Needed 100 times a year, this is the foot of a six-axis arm; it carries the arm's turning joint and ties it to a stand, against 217 N m of tipping and 155 N m of twist. From the centre of the underside (z = 0), the stand has M10 bolts at (±80, ±80) and 8 mm dowels at (0, ±94); the joint's flange sits at z = 96 with its 78 mm body hanging below, six M5 on a 104 mm circle and a 4 mm dowel on +y. A splash-proof shell, 245 mm square with R300 sides and R40 corners, rests on foam at z = 19; M4 pillars at (±52, ±95) and M4 bracket screws at (±91, ±40) meet z = 21, a 152 mm service cover with four M3 on a 143 mm circle closes the underside, and a cable enters the joint's space through a 16 mm grommet at z = 30 on +y.

The joint's face must stand 96 mm above the stand, with free space under it. I make a flat foot with a hollow tower, sand cast in A356. The tower is open below and narrows from 136 to 129 mm outside, and inside to match, so pattern and sand draw cleanly.

Its wall is 4.5 mm. Near the top, 217 N m gives 217,000 / 52,900 = about 4 MPa, so stiffness and pouring set the wall, not strength. The deck is 7 mm thick, spot-faced to 6 under the screw heads.

The floor is 5 mm with a rim about 7 mm thick. The bosses for stand, pillars and brackets rise to z = 21, so one milling pass faces them, and the M10 threads run through the full 21 mm. The cover sinks 3.5 mm into the underside. A raised ring, 160 mm across and 8 mm high, leaves 4.5 mm of metal above that recess. The rim's upstand sits 3.3 mm inside the shell's outline and locates it, but only once the foam is squeezed from 2 to 1.35 mm: the 2 mm upstand then reaches 0.65 mm into the shell. On free foam the shell's edge is level with the upstand's top, so centre the shell by hand, with an even 0.5 mm overhang round the foot, before it is drawn down.

CAD program (build123d, mm):

```python
"""Base frame."""

import math
from typing import NamedTuple
from build123d import *

BASE_W = 245  # width; the depth is the same
BASE_SIDE_R, BASE_CORNER_R = 300, 40
FOOT_H, FOOT_BEVEL, FOOT_INSET = 19, 15, 0.5
FLOOR_T, RIM_T, UPSTAND_H = 5, 7, 2
PAD_Z = FOOT_H + UPSTAND_H  # top of the rim and of the faced bosses
SHELL_WALL, SHELL_PLAY = 3, 0.3
J1_Z = 105  # back of the gear in the turning joint
TOWER_D, TOWER_TOP_D, TOWER_WALL, TOWER_RING_D, TOWER_RING_H = 136, 129, 4.5, 160, 8
TOWER_CABLE_D = 16
TOWER_CABLE_Z = 30
COVER_D = 152
COVER_SINK = 3.5
COVER_PCD = 143
STAND_SQUARE, STAND_DOWELS = 160, [(0, -94), (0, 94)]  # four M10 and two 8 H7 for the stand
PILLAR_X = 52
PILLAR_Y = 95
BRACKET_X = 75
BRACKET_SCREW_X, BRACKET_SCREW_Y = 16, 40
STOCK = 2  # on the machined faces of castings
WEB_T, CLAMP_T = 7, 6  # a module's mounting web as cast, and under the screw heads
DOWEL_D = 4
THREAD_PITCH = {2: 0.4, 2.5: 0.45, 3: 0.5, 4: 0.7, 5: 0.8, 6: 1, 10: 1.5}
CLEARANCE = {2: 2.4, 2.5: 2.9, 3: 3.4, 4: 4.5, 5: 5.5}
SPOT_D = {3: 6.5, 4: 8, 5: 10}
STANDOFF_H = 10
TRACK_T = 1.5
CIRCLIP_T = 1.2
MOUNT_H = 6
HUB_LIP = 0.8
BRAKE_FLOAT = 0.5  # a brake disc slides so far each way on its flats, so that both its faces are clamped
TAIL_GAP = 0.5
WHEEL_WEB = 1
CLUTCH_WASHER_T = 0.4
CLUTCH_SPRING = (24.4, 30.6, 0.3, 0.8)


def stacked(j):
    """Works out where the parts of a module follow each other along its axis."""
    j.z_face = j.gear_h + j.output_t
    j.z_cam = j.gear_h - j.spline_h - j.cam_hub
    j.z_front = j.carrier_relief - j.carrier_t  # back of the sprung bearing
    j.z_stack = j.z_front - j.air - j.coil_h - j.stack
    j.z_rotor = j.z_stack - j.overhang
    j.z_wall = j.z_stack - j.coil_h - j.air
    j.z_head = j.gear_h + j.tube_seat
    if j.pin_brake:
        j.z_web = j.z_rotor - 2 * CLUTCH_WASHER_T - CLUTCH_SPRING[3] - WHEEL_WEB
        j.z_clip = j.z_web - CLUTCH_WASHER_T - CIRCLIP_T
        j.z_brake = j.z_tube = j.z_track = j.z_clip - TRACK_T
        j.z_reader = j.z_track - 1
    else:
        j.z_clip = j.z_wall - j.bearing[2] - CIRCLIP_T
        j.z_back = j.z_wall - j.bearing[2] - j.lip_t
        j.z_flats = j.z_back + BRAKE_FLOAT
        j.z_brake = j.z_back - j.brake_h
        j.z_track = j.z_brake - 0.5 - TRACK_T
        j.z_tube = j.z_track - TAIL_GAP - TRACK_T
        j.z_reader = j.z_brake - MOUNT_H
        j.z_board = j.z_brake - STANDOFF_H
    j.z_tail = j.z_tube + TRACK_T + TAIL_GAP  # the sealed bearing between shaft and output tube
    j.z_end = j.z_track if j.pin_brake else j.z_tail + j.tail_bearing[2] + HUB_LIP
    return j


@stacked
class Large:
    """The turning joint's module: size 25 gear, motor 70 x 18."""
    name, family = "Large", "Large"
    gear_d, ring_h, gear_h, hat_t, pitch_d = 110, 22, 34, 3, 63.5
    spline_d, spline_h, gear_pcd, spline_pcd, count, thread = 85, 10, 102, 77, 12, 4
    gear_screw, spline_screw = 30, 20
    stator_d, stack, coil_h, gap_d, rotor_bore, rim, overhang = 70, 18, 5, 51, 40, 2, 2
    bearing, shoulder_d, nose_d, flats, shaft_bore = (25, 37, 7), 28.5, 24, 22.4, 20
    flange_d, flange_t, can_d, carrier_d, carrier_t = 115, 9, 78, 94, 3
    mount_pcd, mount_count, mount_thread, mount_screw = 104, 6, 5, 14
    output_d, output_t, spigot_d, dowel_r, link_screw, radial_screw = 90, 11, 40, 27, 16, None
    tube_d, tube_bore, tube_seat, tube_head = 17, 14.5, 7, 2
    tail_bearing, track_bore, air, cam_hub, pin_brake = (17, 23, 4), 28, 1, 0, False
    lip_d, lip_t, circlip, carrier_relief, inner_track_bore = 34.4, 3, 25, 0, 16.2
    brake_d, brake_h, brake_pcd, brake_thread, brake_screw = 72, 14, 62, 3, 25
    lead_r, lead_d, track_d, inner_track_d = 30, 6, 48, 32
    board_d, board_bore, board_flats = 96, 20, None
    sockets = {"in": (23, -2), "signals in": (33, 12), "out": (-19.5, 26), "signals out": (1, 18), "motor": (10, -20), "brake": (41, -14), "encoder": (31, 24)}
    harness_d, phase_t, plug_l = 6, 2, 16


UP = (Align.CENTER, Align.CENTER, Align.MIN)
ADD, CUT = Mode.ADD, Mode.SUBTRACT


def polar(r, angle):
    return r * math.cos(math.radians(angle)), r * math.sin(math.radians(angle))


def circle(pcd, count, start=None):
    """Places on a bolt circle, half a pitch off the x axis unless told otherwise."""
    return [polar(pcd / 2, (180 / count if start is None else start) + 360 * k / count) for k in range(count)]


def corners(x, y):
    return [(x, y), (-x, y), (-x, -y), (x, -y)]


def back(z):
    """A face at height z that looks down."""
    return Plane((0, 0, z), x_dir=(1, 0, 0), z_dir=(0, 0, -1))


def chamfered(profile):
    """(diameter, z) corners as (radius, z) points; a third number is that corner's chamfer."""
    points = [Vector(p[0] / 2, p[1]) for p in profile]
    out = []
    for k, (p, given) in enumerate(zip(points, profile)):
        ends = (points[k - 1], points[(k + 1) % len(points)])
        out += [p + (q - p).normalized() * given[2] for q in ends] if len(given) > 2 else [p]
    return [(p.X, p.Y) for p in out]


def turned(profile, mode=ADD, on=Plane.XY, arc=360):
    """Revolves a closed profile of (diameter, z) about the plane's z axis."""
    section = Face(Wire.make_polygon([on.from_local_coords((r, 0, z)) for r, z in chamfered(profile)]))
    revolve(section, Axis(on.origin, on.z_dir), arc, mode=mode)


def disc(d, z0, z1, mode=ADD, on=Plane.XY, at=((0, 0),)):
    with Locations(on.offset(min(z0, z1))), Locations(*at):
        Cylinder(d / 2, abs(z1 - z0), align=UP, mode=mode)


class Holes(NamedTuple):
    """A pattern of like holes, going in against the z of their face."""
    name: str
    face: Plane
    spots: list
    d: float
    depth: float
    kind: str = "drilled"  # or tapped, reamed, counterbored
    through: bool = True
    sink: float = 0  # diameter of a countersink
    flat: bool = False  # made with a flat-bottom drill, where there is no room for a point

    @property
    def drill_d(self):
        return {"tapped": self.d - THREAD_PITCH.get(self.d, 0), "reamed": round(self.d - 0.2, 1)}.get(self.kind, self.d)

    @property
    def drill_depth(self):
        return self.depth + (0 if self.through else {"tapped": (1.7 if self.flat else 3) * THREAD_PITCH.get(self.d, 0), "reamed": 1}.get(self.kind, 0))

    def places(self, sunk=0):
        return [self.face.location * Pos(x, y, -sunk) for x, y in self.spots]


def drill(*patterns):
    for h in patterns:
        disc(h.d, -h.depth, 0.5 if h.sink else 0, CUT, h.face, h.spots)
        if h.drill_depth > h.depth:
            disc(h.drill_d, -h.drill_depth, 0, CUT, h.face, h.spots)
        if h.sink:
            with Locations(*h.places(h.sink / 2)):
                Cone(0, h.sink / 2 + 0.5, h.sink / 2 + 0.5, align=UP, mode=CUT)


def radial(name, d, z, count, *sizes, on=Plane.XY, **more):
    """Holes round a diameter d, pointing at the axis."""
    return [Holes(name, Plane(on.location * Rot(0, 0, 360 * k / count) * Pos(d / 2, 0, z) * Rot(0, 90, 0)), [(0, 0)], *sizes, **more) for k in range(count)]


def seats(name, face, spots, thread, sunk, thick):
    """Screw holes through a wall, with a counterbore or spot face."""
    return [Holes(f"{name} seats", face, spots, SPOT_D[thread], sunk, "counterbored", False), Holes(f"{name} holes", face.offset(-sunk), spots, CLEARANCE[thread], thick - sunk)]


def moved(plane, onto):
    return Plane(onto.location * plane.location)


def mount_spots(j):
    return circle(j.mount_pcd, j.mount_count)


def mount_holes(j, web):
    """In the web that carries a module; web is its face toward the module, x as the module's."""
    rear = moved(back(-WEB_T), web)
    return seats("mount screw", rear, mount_spots(j), j.mount_thread, WEB_T - CLAMP_T, WEB_T) + [Holes("mount dowel", web, [(j.mount_pcd / 2, 0)], DOWEL_D, WEB_T, "reamed")]


def base_arcs(inset=0):
    """The plan as eight arcs (start, middle, end, radius), anticlockwise, drawn in by inset."""
    far, reach = BASE_SIDE_R - BASE_W / 2, BASE_SIDE_R - BASE_CORNER_R
    centre = (math.sqrt(2 * reach ** 2 - far ** 2) - far) / 2
    x, y = polar(BASE_SIDE_R - inset, math.degrees(math.atan2(centre, centre + far)))
    x, diagonal = x - far, centre + (BASE_CORNER_R - inset) / math.sqrt(2)
    quarter = [((x, -y), (BASE_W / 2 - inset, 0), (x, y), BASE_SIDE_R - inset), ((x, y), (diagonal, diagonal), (y, x), BASE_CORNER_R - inset)]
    turns = [(1, 0), (0, 1), (-1, 0), (0, -1)]
    return [(*[(c * u - s * v, s * u + c * v) for u, v in arc[:3]], arc[3]) for c, s in turns for arc in quarter]


def plan(inset, z):
    return Face(Wire([Edge.make_three_point_arc(*[(x, y, z) for x, y in arc[:3]]) for arc in base_arcs(inset)]))


def prism(inset, z0, z1, mode=ADD):
    extrude(plan(inset, z0), z1 - z0, dir=(0, 0, 1), mode=mode)


DECK_Z = J1_Z - Large.flange_t
DECK_PLANE = Plane.XY.offset(DECK_Z).rotated((0, 0, 90))
PILLARS = corners(PILLAR_X, PILLAR_Y)
BRACKET_SCREWS, STAND_BOLTS = corners(BRACKET_X + BRACKET_SCREW_X, BRACKET_SCREW_Y), corners(STAND_SQUARE / 2, STAND_SQUARE / 2)
PILLAR_SCREW_SINK = 11


def tower_room():
    bore, hub = TOWER_D - 2 * TOWER_WALL, Large.can_d - 2 * STOCK
    return [(bore, -STOCK - 3), (bore, FLOOR_T), (TOWER_TOP_D - 2 * TOWER_WALL, DECK_Z - WEB_T, 2), (hub, DECK_Z - WEB_T), (hub, DECK_Z + STOCK + 3)]


def frame_body(stock=0):
    """The foot with its rim, bosses and tower; stock is added where it is faced."""
    rise, top = FOOT_BEVEL + 1, PAD_Z + stock
    with BuildPart() as body:
        loft([plan(rise + stock, -stock), plan(1, FOOT_BEVEL), plan(FOOT_INSET, FOOT_H)], ruled=True)
        if stock:
            loft([plan(FOOT_INSET, FOOT_H), plan(FOOT_INSET + 0.3, top)], ruled=True)
        else:
            prism(SHELL_WALL + SHELL_PLAY, FOOT_H, PAD_Z)
        loft([plan(rise + RIM_T - FLOOR_T, FLOOR_T), plan(RIM_T + 1, FOOT_BEVEL), plan(RIM_T + 0.5, PAD_Z + STOCK + 1)], ruled=True, mode=CUT)
        deck = (TOWER_D - TOWER_TOP_D) / (DECK_Z - FLOOR_T) * stock
        turned([(0, 1), (TOWER_RING_D + 6, 1), (TOWER_RING_D + 6, FLOOR_T - 1), (TOWER_RING_D, TOWER_RING_H), (TOWER_D + 6, TOWER_RING_H), (TOWER_D, TOWER_RING_H + 3), (TOWER_TOP_D - deck, DECK_Z + stock), (0, DECK_Z + stock)])
        for spots, d, z in ((STAND_BOLTS, 20, top), (STAND_DOWELS, 16, top), (PILLARS, 14, top), (BRACKET_SCREWS, 14, top), (circle(COVER_PCD, 4), 10, FOOT_BEVEL)):
            with Locations(*[(x, y, FLOOR_T - 1) for x, y in spots]):
                Cone(d / 2 + 1, d / 2 + 1 - (z - FLOOR_T + 1) / 20, z - FLOOR_T + 1, align=UP)
    return body.part


def frame_holes():
    floor = back(0)
    return [*mount_holes(Large, DECK_PLANE), *seats("pillar screw", floor, PILLARS, 4, PILLAR_SCREW_SINK, PAD_Z),
            Holes("stand bolts", floor, STAND_BOLTS, 10, PAD_Z, "tapped"), Holes("stand dowels", floor, STAND_DOWELS, 8, 10, "reamed", False),
            Holes("cover screws", back(COVER_SINK), circle(COVER_PCD, 4), 3, 6, "tapped", False), Holes("bracket screws", Plane.XY.offset(PAD_Z), BRACKET_SCREWS, 4, 10, "tapped", False)]


def frame_cable_hole():
    return radial("harness", TOWER_D, TOWER_CABLE_Z, 1, TOWER_CABLE_D, TOWER_WALL + 3, on=Plane.XY.rotated((0, 0, 90)))


room = tower_room()
with BuildPart() as frame:
    add(frame_body())
    turned([(0, room[0][1]), *room, (0, room[-1][1])], CUT)
    disc(COVER_D + 1, 0, COVER_SINK, CUT)
    turned([(0, DECK_Z), (Large.can_d + 1.2, DECK_Z), (Large.can_d, DECK_Z - 0.6), (Large.can_d, DECK_Z - WEB_T - 1), (0, DECK_Z - WEB_T - 1)], CUT)
    drill(*frame_holes(), *frame_cable_hole())

result = frame.part
```
